At each end of a welding fixture a fixed stop limits where a pallet can lie, and this piece is its foot on the 12.7 mm tooling plate. It carries a face plate 108 mm wide and 66 mm high, flush with its front edge, and behind that two ribs 12.7 mm thick at 42 mm to either side of the middle, which run back to 75 mm from the front. The stop must go back to the same place after it has been taken off. A 20 kg pallet bumped in by hand counts as 500 N at the top of the face. With four in a cell, that makes 120 a year.

The ribs fix the depth at 75 mm. The width follows from the screws, which have to be reached from above once face and ribs are welded on. Two M10 at 62 mm from the middle stand almost 6 mm clear of the ribs with their heads, and a length of 152 mm leaves 14 mm beyond their centres.

I use 19 mm S235 plate, thick enough to stay flat while the ribs are welded to it. The bump tips the stop about its rear edge: 500 N x 85 mm = 42.5 N m. The screws stand 37.5 mm from that edge and share 1.1 kN, which is little for M10.

Screws in 11 mm holes don't locate. Two 12 mm dowel holes, 22 mm to either side of the middle, do. They lie between the ribs and go right through, so they can be reamed and cleaned from either face. The blank is cut from plate with 6 mm corners, drilled, and blackened after welding.

The part in CadQuery (millimetres):

```python
"""Stop base."""

import cadquery as cq

T19 = 19.05
CLEAR = {3: 3.4, 4: 4.5, 5: 5.5, 6: 6.6, 8: 9, 10: 11, 12: 13.5, 16: 17.5, 20: 22}
TIGHT = 0.03

JAW = (75, 66)
LOCATOR_PIN = 12
LOCATOR_DOWELS = [(-22, 0), (22, 0)]
STOP_BASE, STOP_SCREWS = (152, JAW[0]), [(-62, 0), (62, 0)]

result = (
    cq.Workplane("XY")
    .box(*STOP_BASE, T19, centered=(True, True, False))
    .edges("|Z")
    .fillet(6)
    .faces(">Z")
    .workplane(origin=(0, 0, T19))
    .pushPoints(STOP_SCREWS)
    .hole(CLEAR[10])
    .faces(">Z")
    .workplane(origin=(0, 0, T19))
    .pushPoints(LOCATOR_DOWELS)
    .hole(LOCATOR_PIN + TIGHT)
)
```
